The solid tyres of an indoor work platform are built in two layers, and this is the inner one. It grips an iron rim 127 mm wide: 286 mm in diameter, but 284 mm over the last 22 mm on the inboard side. Outside it comes a non-marking tread, which needs at least 20 mm of depth and brings the finished tyre to 380 mm. One wheel may have to carry half the loaded machine, 14 kN, and pass on 1,000 N m of braking torque. The layer must neither creep round the rim nor peel at its edges. Four per machine make 12,000 a year.

This layer carries the load and never touches the floor, so it can be a hard natural rubber compound, while the tread is chosen for its marks and grip. It is cured straight onto the blasted and primed rim.

The bond covers π × 286 × 127 = 114,000 mm². At a radius of 143 mm, 1,000 N m shears it with only 0.06 MPa, so no keys or ribs are needed. The rubber follows the rim's 1 mm step.

The outside is 332 mm in diameter, which makes the layer 23 mm thick and leaves 24 mm for the tread. At the rim it keeps the full 127 mm, to cover the bond right to its edges. Further out the sides step in by 3 mm each and then taper, which lets the tyre leave its mould.

The part in CadQuery (millimetres):

```python
"""Tyre base."""

import cadquery as cq

TYRE_D = 380
TYRE_W = 127
RIM_D = 286
STEP_D = RIM_D - 2
STEP_L = 22
TYRE_LAYERS = (0, 166), (166, TYRE_D)  # base and tread, by radius; cured one after the other

RIM = [(RIM_D / 2, 0), (RIM_D / 2, STEP_L - TYRE_W), (STEP_D / 2, STEP_L - TYRE_W), (STEP_D / 2, -TYRE_W)]

wall, tread = RIM_D / 2 + 6, TYRE_D / 2
inside, outside = TYRE_LAYERS[0]

tyre = (
    cq.Workplane("XZ")
    .polyline(
        RIM[::-1]
        + [
            (wall, 0),
            (wall + 2, -3),
            (tread, -6),
            (tread, 6 - TYRE_W),
            (wall + 2, 3 - TYRE_W),
            (wall, -TYRE_W),
        ]
    )
    .close()
    .revolve(360, (0, 0, 0), (0, 1, 0))
)

# The base is the part of the tyre within the first layer's radius
result = tyre.intersect(cq.Workplane("XY").circle(outside).extrude(-TYRE_W))
```
